- Last stop for the swing of a robot arm, if its limit switch fails.
- Hangs from an aluminium boss of the turning body, 122.5 mm from the swing axis, in a reamed hole 16 mm across and 32 mm deep that opens downwards.
- Meets the side of a steel nose on the fixed base, which gives by 3 mm against a urethane buffer and then stands firm. The nose lies between 4.2 and 13.5 mm below the boss.
- A fixed iron face passes 14 mm below the boss.
- Worst steady load: the drive's peak of 1,470 N m.
- A crash at full speed (170 degrees a second, with 6 kg at 1.9 m from the swing axis besides the arm's own mass) may spoil the pin, but it must not snap off. It is then replaced.
- Must not work loose or drop out. Spatter and dust.
- 300 a year, plus spares.

The drive's peak gives 1,470 / 0.1225 = 12 kN at the pin. The force acts about 8.2 mm below the boss, so the bending moment is 98 N m. On a 16 mm section (402 mm³) that makes 245 MPa, below the 305 MPa or so at which normalised C45 yields. I leave the steel unhardened on purpose: in a crash it should bend and show it, where a hard pin could break. But the sum above covers the steady push only. In a crash the 6 kg alone bring 95 J (21.7 kg m² at 2.97 rad/s), of which the buffer takes a few. The pin bends at about 208 N m (683 mm³ x 305 MPa), so this alone folds it by some 25 degrees. The arm's own mass, stretched out, brings about 260 J more (I put it at 35 kg 0.92 m out and 11 kg 1.65 m out, or 60 kg m²). Together that would fold the pin by nearly 100 degrees, and a stub shorter than it is thick tears long before. Its foot also meets the iron face after about 9 degrees. So as drawn the pin misses this need. The nose must give much further, against a damper in the base: at 15 kN, where the pin begins to yield (402 mm³ x 305 MPa / 8.2 mm), the 355 J take 24 mm, not 3. With that nose, a pin must still be crashed at full speed in its boss, with nobody in the cell, before the series is made.

The pin is a plain turned cylinder, 45 mm long. 32 mm fill the hole and 13 mm stand out, which covers nearly the whole height of the nose and clears the iron face by 1 mm. It is 16.03 mm across, so the press fit alone holds it, with no screw to loosen. Chamfers of 0.8 mm start it in the hole. Blackening is enough against rust.

To change the pin, the turning body must first be lifted off: the pin has to come down 32 mm to leave its hole, and has 1 mm. The stub is then sawn off, and the rest, being soft, is drilled, tapped M8 and drawn out with a screw.

The part in OpenSCAD (millimetres):

```openscad
// S stop pin, for the swing axis S. The pin stands on the z axis, and z counts up from the foot of the robot's base: the boss ends at z = 164, and the pin hangs out below it.

$fn = 96;

S_PIN_D = 16;
S_PIN_GRIP = 0.03;
S_PIN_FOOT = 151;
S_PIN_TOP = 196;

// A cylinder from start to end, with its outer corners chamfered.
module turned(d, start, end, edge) {
    r = d / 2;
    rotate_extrude()
        polygon([
            [0, start],
            [r - edge, start],
            [r, start + edge],
            [r, end - edge],
            [r - edge, end],
            [0, end]
        ]);
}

turned(S_PIN_D + S_PIN_GRIP, S_PIN_FOOT, S_PIN_TOP, edge = 0.8);
```
